- Leads compressed air into a horizontal steel tank and holds the check valve.
- Datum: the tank's axis. The tank is 310 mm in outside diameter.
- The stub's own axis is horizontal, square to the tank's and 104 mm above it. It meets the tank where the wall leans 42°.
- The tank has a 14 mm radial hole there.
- The check valve has a G1/2 male thread, 12 mm long. It screws in horizontally, and the stub's outer end must lie 161 mm from the tank's vertical mid-plane.
- The valve carries a solenoid valve and a hose, and is tightened with a spanner.
- Pressure: 8.8 bar in use, 12 bar at proof. The joint must be airtight.
- The tank is painted after this piece is on.
- 40,000 a year.

A short piece of thick S235 tube does this job: it welds to the tank and has enough wall to tap. It is 28 mm outside with an 18 mm bore. Under the G1/2 thread (20.96 mm) 3.5 mm of wall remains for spanner loads. The thread is 16 mm deep, so the valve's 12 mm cannot bottom.

The root is a plain saw cut at 42°, tangent to the tank, and the stub is 46 mm long on its axis. A cut that followed the tank's curve would need another operation. The flat one stands off by only 18.8² / (2 x 155) = 1.1 mm at its ends, which serves as the weld's root gap. The bore leaves at least 2 mm all round the tank's 14 mm hole, so a small error of place does not narrow the way.

The thread also holds the stub in the welding jig, and is masked during powder coating.

The part in OpenSCAD (millimetres):

```openscad
// Inlet stub. X points outward from the tank's vertical mid-plane and Z up;
// the origin is on the stub's axis, 104 mm above the tank's.

$fn = 96;

G12 = [20.96, 1.814];
TANK_R = 155;
STUB_D = 28;
STUB_BORE = 18;
STUB_MITRE = 42;
STUB_X = 161;
STUB_Z = 104;
STUB_TAP = 16;
STUB_ROOT = (TANK_R - STUB_Z * sin(STUB_MITRE)) / cos(STUB_MITRE);

eps = 0.01;

module stub() {
    rotate([0, 90, 0])
        difference() {
            cylinder(d = STUB_D, h = STUB_X);
            translate([0, 0, -eps])
                cylinder(d = STUB_BORE, h = STUB_X + 2 * eps);
            translate([0, 0, STUB_X - STUB_TAP])
                cylinder(d = G12[0], h = STUB_TAP + eps);
        }
}

module mitre() {
    run = STUB_D * tan(STUB_MITRE);
    rotate([90, 0, 0])
        linear_extrude(height = 2 * STUB_D, center = true)
            polygon([
                [-STUB_D, -STUB_D],
                [STUB_ROOT + run, -STUB_D],
                [STUB_ROOT - run, STUB_D],
                [-STUB_D, STUB_D],
            ]);
}

difference() {
    stub();
    mitre();
}
```
